- Ends the travel of a sliding glass door in a laboratory balance. There are four in each, so 80,000 a year.
- Datum: the door's inner face. The glass is 3 mm thick with a 4.0 mm hole.
- Behind the glass a plastic handle has a 3.75 mm socket, 4 mm deep from the outer face, to hold the pin.
- On a side door the pin meets an upright steel post, 9 mm across, whose axis lies 5 mm in from the datum.
- On the top door it meets a flat bar that reaches 8 mm below the datum; the pin should not hang lower than the bar.
- Load: a door of 0.3 kg pushed to its end by hand.
- In sight; wiped with ethanol.

Two diameters in a line, 80,000 times a year, is work for cold heading: no chips, and a few strokes per piece. 5052 aluminium heads well, and anodising keeps it clean under ethanol.

The shank is 3.5 mm across and 6.5 mm long: 3 mm through the glass and 3.5 mm into the handle's socket, where it is glued. The head is 6 mm across, so it cannot pass the 4 mm hole and bears on the glass.

The head is 8 mm long. It reaches 3 mm past the post's axis, so it strikes the post at its widest line, and it ends level with the bar of the top door. A blow on the post acts 5 mm from the glass. The shank has a section modulus of 4.2 mm³, so at a yield of about 190 MPa it stands 190 x 4.2 / 5.2 = 150 N just under the head. A small cone under the head eases the neck.

CAD program (build123d, mm):

```python
"""Stop pin. Its head ends the door's travel; its shank is bonded through the glass into the handle."""

from build123d import *

GLASS = 3
PEG_D, STOP_PIN_D, STOP_PIN_L, STOP_PIN_SEAT = 3.5, 6, 8, 3.5
STOP_PIN = [(0, -GLASS - STOP_PIN_SEAT), (PEG_D / 2 - 0.3, -GLASS - STOP_PIN_SEAT), (PEG_D / 2, 0.5 - GLASS - STOP_PIN_SEAT), (PEG_D / 2, -0.2), (PEG_D / 2 + 0.2, 0),
            (STOP_PIN_D / 2, 0), (STOP_PIN_D / 2, STOP_PIN_L - 0.5), (STOP_PIN_D / 2 - 0.5, STOP_PIN_L), (0, STOP_PIN_L)]
profile = STOP_PIN

with BuildPart() as part:
    with BuildSketch(Plane.XZ):
        Polygon(*profile, align=None)
    revolve(axis=Axis.Z)

result = part.part
```
